Fingers and mortar must be kept out of an open gear mesh under the floor of a slewing drum. Datum is the pinion's axis and the floor's underside. The pinion is 72 mm across its tips and hangs down to 33 mm, its shaft to 35 mm. It may shift 2 mm either way toward or away from the gear when the mesh is set. The large gear comes in from one side: its teeth reach to 30 mm from the pinion's axis, and it lies between 15 and 31 mm below the floor. A ring on top of it begins 41 mm from the pinion's axis and reaches up to 7.5 mm below the floor; the heads of its screws begin at 44 mm and hang down to 37 mm. The floor is 4.8 mm steel and can be tapped. There's no load beyond a knock. It has to come off for greasing. We need 20 a year.

Twenty a year of a deep cup with a side opening suits nylon powder printing: no tool, and no supports inside. The cup is 42 mm in radius and 40 mm deep inside, with 3 mm walls. That leaves 6 mm round the pinion's tips, still 4 mm after the mesh is set, and 5 mm under the shaft.

On the gear's side the wall is cut away from 26 mm outward and down to 34.9 mm, so the gear passes with 6 mm between its teeth and the wall's ends, and 4 mm below. Below it the floor carries on under the mesh and ends in a flat 42 mm from the axis, 2 mm clear of the gear's screw heads.

Above the gear the guard alone doesn't keep fingers out: its cut leaves a hole 15 mm high and 17 mm wide on either side, and the teeth begin to meet 18 mm behind it. A wall there couldn't pass the gear when the guard comes off, so two blocks under the floor are asked of the floor's designer: 12 mm square steel bar, 20 mm long, from 28 to 40 mm toward the gear and from 33 to 53 mm to either side of the axis. The gear below leaves no way in for a screw, so they're welded, at their outer ends and on the gear's side, where no bead meets the guard. They leave 2 mm to the guard's wall, 3 mm over the gear and 3 mm to the ring. The slot over the ring stays open, 7.5 mm high, but from the blocks' outer ends a finger has over 30 mm to go to the teeth; ISO 13857 asks for 20 mm behind a slot of up to 8 mm. The blocks stay on when the guard comes off, and without them the drive mustn't run.

Two ears, 4 mm thick, stand at right angles to the line between the gears, where the large gear leaves room for a key. Each takes an M4 screw into the floor, so two screws free the guard.

The model, in CadQuery:

```python
"""Slew guard. Z runs down from the floor's underside, and X from the pinion's axis toward the large gear."""

from math import cos, radians, sin
import cadquery as cq

CLEAR = {3: 3.4, 4: 4.5, 5: 5.5, 6: 6.6, 8: 9, 10: 11, 12: 13.5, 16: 18}
MODULE = 3
SLEW_TEETH = 22
SLEW_R = SLEW_TEETH * MODULE / 2
GUARD_WALL, GUARD_GAP, GUARD_FLAT, GUARD_EAR = 3, 4, 6, (14, 4)
SLEW_GUARD = (42, 40, (90, 270))
GEAR_T = 15.88
FOOT_Z = -155
REGISTER_STEP = 2
GEAR_Z = FOOT_Z + REGISTER_STEP - GEAR_T
FLOOR_Z = -138


def polar(r, angle):
    return r * cos(radians(angle)), r * sin(radians(angle))


def guard_screws(size):
    return [polar(size[0] + GUARD_WALL + GUARD_EAR[0] / 2 - 1, angle) for angle in size[2]]


size = SLEW_GUARD
pitch_r = SLEW_R
mate = FLOOR_Z - GEAR_Z

r, depth, angles = size


def flatted_disc(grow):
    """A round block with a flat on the large gear's side."""
    beyond_flat = (
        cq.Workplane("XY")
        .box(r, 4 * r, depth + grow, centered=(False, True, False))
        .translate((pitch_r + GUARD_FLAT + grow, 0, 0))
    )
    return cq.Workplane("XY").circle(r + grow).extrude(depth + grow).cut(beyond_flat)


ears = cq.Workplane("XY")
for angle, spot in zip(angles, guard_screws(size)):
    back = polar(GUARD_EAR[0] / 2, angle)
    ears = ears.pushPoints([(spot[0] - back[0], spot[1] - back[1])]).slot2D(
        2 * GUARD_EAR[0], GUARD_EAR[0], angle
    )
ears = ears.pushPoints(guard_screws(size)).circle(CLEAR[4] / 2).extrude(GUARD_EAR[1])

cup = ears.union(flatted_disc(GUARD_WALL)).cut(flatted_disc(0))

# The gear's way in, and the guard's way off; above the gear, the two blocks asked for under the floor must close it to fingers
way_in = (
    cq.Workplane("XY")
    .box(r, 4 * r, mate + GUARD_GAP, centered=(False, True, False))
    .translate((pitch_r - MODULE - GUARD_GAP, 0, 0))
)

result = cup.cut(way_in)
```
